Please design the layer that bears the pull in an endless conveyor belt. We build 200 belts a year, one layer in each.

Take the underside as datum. The loop measures 12,000 mm round it and is 140 mm wide. It runs on two crowned 100 mm pulleys and slides on a flat steel bed, where friction must stay under 0.4. A 0.8 mm polyurethane cover is bonded over the outer face, with the same joint.

Each run is fitted with 420 to 700 N at 0.3 to 0.5% stretch; the drive raises this to 750 N. On other conveyors the belt must bear a working pull of up to 2,100 N. The joint may not add thickness. Service is 0 to 60 °C, with washing.

Draw it as stored: laid flat, undersides 0.4 mm apart, and wound within 750 × 650 mm, with room between the turns for walls that reach 22 mm above the datum. Keep the joint out of the folds.

The stretch figures set the material: 700 N over 140 mm at 0.5% is 10 N/mm at 1%. Two-ply polyester belting gives that at 1.5 mm thick. Bare on the underside, it slides on steel at about 0.2. It comes impregnated and primed with polyurethane, ready for the cover, and at 1.4 kg/m² weighs 2.35 kg.

It is one strip, cut from the roll with the warp lengthwise, so the loop has a single joint. A straight butt would load the melt in tension. Instead the ends mesh in seven fingers, 80 mm long at 20 mm pitch. Their 14 flanks make a 1,129 mm seam, which 750 N shears by 0.44 MPa and the full 2,100 N by 1.24 MPa. A 0.6 mm gap along the belt leaves room for melt, and the thickness stays 1.5 mm.

With its fingers the blank is 12,084 mm long. In the coil, the double turns lie about 45 to 48 mm apart, since two walls need 44.4 mm, and the splice lies in the flat at the bottom.

The model, in FreeCAD:

```python
"""Carcass. A layer of the base: the carcass bears the pull; the cover carries the goods and takes the walls' welds.

The coil's axis is z. In the flat at the bottom, y = 0 lies midway between the two undersides;
the spliced run lies upside down there, with its underside at y = -0.2.
"""

import math
import FreeCAD as App
import Part
from FreeCAD import Vector

WIDTH = 140
LENGTH = 12000  # endless, round the underside
CARCASS = 1.5  # two polyester plies, which the mill impregnates and bonds flat with polyurethane
COVER = 0.8  # takes the walls' welds
LAYERS = {"Carcass": (0, CARCASS), "Top cover": (CARCASS, COVER)}  # height above the underside, thickness
FINGER_LENGTH = 80
FINGERS = 7
SEAM = 0.6  # along the belt; the press fills it with melt
RUN_GAP = 0.4
COIL = [
    (-63, 230, 44), (-105, 299, 44), (-58, 333, 64), (4, 340, 180), (110, 312, 68), (67, 189, 77),
    (-25, 180, 265), (-109, 192, 84), (-155, 326, 90), (-52, 388, 140), (94, 374, 120), (143, 277, 85),
    (108, 152, 115), (-28, 131, 340), (-124, 151, 78), (-179, 229, 205), (-186, 341, 105), (-87, 438, 190),
    (123, 417, 170), (192, 284, 130), (144, 109, 160), (-22, 87, 445), (-148, 104, 135), (-211, 194, 245),
    (-244, 342, 140), (-111, 487, 240), (152, 460, 220), (241, 290, 160), (194, 120, 185), (73, 46, 240),
    (-154, 45, 200), (-250, 162, 185), (-293, 350, 170), (-131, 545, 295), (167, 498, 265), (294, 310, 210),
    (230, 77, 220), (72, 0, 175), (-164, 0, 205), (-267, 105, 250),
]
OUTER_FOLD = [(-297, 139, 375), (-350, 215, 33), (-322, 292, 17), (-300, 164, 160)]
INNER_FOLD = [(-16, 252, 46), (83, 388, 23), (43, 256, 48), (35, 232, 29), (-30, 228, 80)]
LOOP = COIL[-2:] + OUTER_FOLD + COIL[::-1] + INNER_FOLD + COIL[:-2]
SPLICE = -23  # x of its middle
ACROSS = Vector(0, 0, 1)


class Bend:
    """The bend that leaves a point along a heading."""

    def __init__(self, start, heading, axis, angle, radius):
        inward = axis.cross(heading) * radius
        self.start = start
        self.middle = start + inward - App.Rotation(axis, angle / 2).multVec(inward)
        self.end = start + inward - App.Rotation(axis, angle).multVec(inward)
        self.heading = heading
        self.axis = axis
        self.angle = angle
        self.radius = radius


def rounded(before, corner, after, radius):
    """The bend that rounds one corner of a line, by its radius."""
    into, out = (corner - before).normalize(), (after - corner).normalize()
    angle = into.getAngle(out)
    slope = math.tan(angle / 2)
    return Bend(corner - into * (radius * slope), into, into.cross(out).normalize(), math.degrees(angle), radius)


def line_through(start, bends, end):
    """Arcs, and the straights between them."""
    edges = []
    for bend in bends:
        if start != bend.start:
            edges.append(Part.LineSegment(start, bend.start).toShape())
        edges.append(Part.Arc(bend.start, bend.middle, bend.end).toShape())
        start = bend.end
    edges.append(Part.LineSegment(start, end).toShape())
    return edges


def belt_run(height, short=0):
    """Start, bends and end of the loop at a height above the underside; each end may stop short of the splice."""
    corners, lift = [Vector(x, y, 0) for x, y, _ in LOOP], RUN_GAP / 2 + height
    bends = [rounded(corners[i - 1], corners[i], corners[(i + 1) % len(LOOP)], radius)
             for i, (_, _, radius) in enumerate(LOOP)]
    # The coil takes its size from the belt's length
    length = sum(edge.Length for edge in line_through(bends[0].start, bends, bends[0].start))
    fit = (LENGTH - math.pi * RUN_GAP) / length
    bends = [Bend(bend.start * fit + ACROSS.cross(bend.heading) * lift, bend.heading, bend.axis, bend.angle,
                  bend.radius * fit - lift * bend.axis.z) for bend in bends]
    return Vector(SPLICE - short, -lift, 0), bends, Vector(SPLICE + short, -lift, 0)


def finger_line(x):
    """The zigzag across the belt, about x."""
    return [(x - (-1) ** i * FINGER_LENGTH / 2, WIDTH * (i / FINGERS - 1) / 2) for i in range(2 * FINGERS + 1)]


name = "Carcass"

height, thickness = LAYERS[name]
short = FINGER_LENGTH / 2 + SEAM
head, bends, tail = belt_run(height, short)
far_head, far_bends, far_tail = belt_run(height + thickness, short)

# The belt's outline, seen from its edge
outline = Part.Wire(
    line_through(head, bends, tail)
    + [Part.LineSegment(tail, far_tail).toShape()]
    + line_through(far_head, far_bends, far_tail)[::-1]
    + [Part.LineSegment(far_head, head).toShape()]
)
outline.translate(Vector(0, 0, -WIDTH / 2))
layer = Part.Face(outline).extrude(Vector(0, 0, WIDTH))

fingers = []
for root, side in ((head.x, -1), (tail.x, 1)):
    points = [(root, -WIDTH / 2), *finger_line(SPLICE + side * SEAM / 2), (root, WIDTH / 2), (root, -WIDTH / 2)]
    profile = Part.makePolygon([Vector(x, head.y, z) for x, z in points])
    fingers.append(Part.Face(profile).extrude(Vector(0, -thickness, 0)))

result = layer.multiFuse(fingers).removeSplitter()
Part.show(result)
```
